One strand of a two-strand tray conveyor needs a rail. It carries the chain's upper run and encloses the lower one.

Datum: the sprockets' axis height, mid-length.
- Chain 10B-1, plates 14.7 mm high, runs 48 mm above and below the datum.
- A plastic strip lies on the rail, whose top is 25 mm above the datum. M5 screws: 13 mm outboard at -550 and 152 mm, 13 mm inboard at -152 and 550 mm.
- Sprockets, 52 mm to their tips, stand at -768 and 764 mm. The second shifts 8 mm either way.
- Supports: ±635 mm along, 65 mm below the datum.
- Outer side: photo-eyes at -575, 420, 545 and 575 mm, each on two M3 screws 25.4 mm apart, centred 5 mm below the datum; M4 clips at -300 and 250 mm, 30 mm below.
- Load: half a 25 kg tray.
- Six a year.

The chain sets this section, not the load. With its top 25 mm above the axis and its supports 65 mm below, the rail is 90 mm high. I use S235 tube of 90 x 50 x 5 mm. The lower run's plates reach 55.6 mm below the axis and the tube's floor lies at 60 mm, so a straight run clears it by 4 mm. It won't stay straight: at about 1 kg/m over the 1,532 mm between the sprockets, it takes some 650 N of pull to keep the sag within 4.4 mm. A slacker chain slides on the floor, with no more than its own weight of 15 N. The 5 mm of steel bears that, but the chain must be kept oiled. An 80 mm tube would have its floor at 50 mm, in the chain.

Half a tray, 123 N in the middle of a 1,270 mm span, bends it with 39 N m. That is about 1.5 MPa.

The rail is sawn square to 1,400 mm. Its ends at ±700 mm miss the sprockets' tips by 16 mm at one end and, with the other sprocket shifted fully in, by 4 mm.

The 5 mm wall holds small threads, so all are tapped straight into it: four M5 on top for the strip, and eight M3 and two M4 in the outer side.

The model, in CadQuery:

```python
"""Left rail. The origin is the tube's middle, 20 mm below the sprockets' axis; y runs along the rail, z is up and -x is the outer side."""

import cadquery as cq

BASE_TOP = 410
WALL = 5  # EN 10219 hollow sections, corner radius twice the wall
THIN_PLATE = 5
RAIL_W, RAIL_H, RAIL_L = 50, 90, 1400
RAIL_Z = BASE_TOP + THIN_PLATE
STRIP_Y = (-700, 2)
STRIP_SCREWS = [(13, 150), (-13, 548)]
EYE_Y = (-575, 420, 545, 575)
EYE_Z = 475
EYE_BOLT = 12.7
RAIL_CLIP_Y, RAIL_CLIP_Z = (-300, 250), 450

RAIL_TAPS = [(-x, y0 + y) for y0 in STRIP_Y for x, y in STRIP_SCREWS]
EYE_TAP_Z = [EYE_Z + k * EYE_BOLT - RAIL_Z - RAIL_H / 2 for k in (-1, 1)]
EYE_TAPS = [(y, z) for y in EYE_Y for z in EYE_TAP_Z]
CLIP_TAPS = [(y, RAIL_CLIP_Z - RAIL_Z - RAIL_H / 2) for y in RAIL_CLIP_Y]


def hollow_section(width, height, wall, length):
    bore = (
        cq.Workplane("XY")
        .box(width - 2 * wall, length, height - 2 * wall)
        .edges("|Y")
        .fillet(wall)
    )
    return (
        cq.Workplane("XY")
        .box(width, length, height)
        .edges("|Y")
        .fillet(2 * wall)
        .cut(bore)
    )


tube = hollow_section(RAIL_W, RAIL_H, WALL, RAIL_L)

top_taps = (
    cq.Workplane("XY", origin=(0, 0, RAIL_H / 2))
    .pushPoints(RAIL_TAPS)
    .circle(5 / 2)
    .extrude(-WALL)
)
eye_taps = (
    cq.Workplane("YZ", origin=(-RAIL_W / 2, 0, 0))
    .pushPoints(EYE_TAPS)
    .circle(3 / 2)
    .extrude(WALL)
)
clip_taps = (
    cq.Workplane("YZ", origin=(-RAIL_W / 2, 0, 0))
    .pushPoints(CLIP_TAPS)
    .circle(4 / 2)
    .extrude(WALL)
)

result = tube.cut(top_taps).cut(eye_taps).cut(clip_taps)
```
